- Job: turn a 3 mm lifting cord over the top of a robot's mast, from a winch below to a sliding tube.
- It runs on a fixed bronze bush, 7.9 mm outside, with 10.4 mm between the bush's flange and the screw head that holds it.
- Datum: the bush's axis, which is level. A padded cuff comes down to 25 mm above it when the mast is lowered.
- Cord pull: 100 N running, 500 N if the winch stalls. Both runs hang down, so the bush takes twice that.
- Cord speed: 0.6 m/s, for about a second at a time.
- Slack cord must find its way back into place.
- No oiling. One a year.

Acetal runs dry on bronze and is kind to the cord, so the wheel needs no bearing of its own. It is turned from bar, with a reamed 8 mm bore.

The width is 10 mm, which leaves 0.4 mm of end play. The outside is 40 mm, 5 mm clear of the cuff. The groove's root is 29 mm, nearly ten times the cord's thickness, so the cord bends gently.

The groove narrows from 7 mm at the mouth to a 3 mm floor, and at 5.5 mm it is almost twice as deep as the cord. Slack cord slides back down its flanks.

Pressure on the bore is 200 / (8 x 10) = 2.5 MPa running and 12.5 MPa in a stall, which is short and rare.

The model, in build123d:

```python
"""Sheave. The bush's axis, level on the mast, is z here, and one face of the wheel lies at z = 0."""

from collections import namedtuple
from build123d import *

SHEAVE_D = 40
SHEAVE_ROOT = 29
SHEAVE_T = 10
Sleeve = namedtuple("Sleeve", "bore steps chamfer", defaults=(0.3,))


def sleeve_outline(sleeve):
    """(radius, z) along the outside, from the bottom face to the top face, with both ends chamfered."""
    points, z, c = [], 0, sleeve.chamfer
    for d, length in sleeve.steps:
        points += [(d / 2, z), (d / 2, z + length)]
        z += length
    first, last = points[0][0], points[-1][0]
    return [(first - c, 0), (first, c), *points[1:-1], (last, z - c), (last - c, z)]


def revolved(*points):
    """A solid about z from its half section, as (radius, z)."""
    with BuildPart() as part:
        with BuildSketch(Plane.XZ):
            Polygon(*points, align=None)
        revolve(axis=Axis.Z)
    return part.part


def turned(sleeve):
    outline = sleeve_outline(sleeve)
    return revolved((sleeve.bore / 2, 0), *outline, (sleeve.bore / 2, outline[-1][1]))


SHEAVE, SHEAVE_RIM, SHEAVE_FLOOR = Sleeve(8, ((SHEAVE_D, SHEAVE_T),)), 1.5, 3

with BuildPart() as part:
    add(turned(SHEAVE))
    with BuildSketch(Plane.XZ):
        Polygon((SHEAVE_D / 2, SHEAVE_RIM), (SHEAVE_D / 2, SHEAVE_T - SHEAVE_RIM), *((SHEAVE_ROOT / 2, (SHEAVE_T + s * SHEAVE_FLOOR) / 2) for s in (1, -1)), align=None)
    revolve(axis=Axis.Z, mode=Mode.SUBTRACT)

result = part.part
```
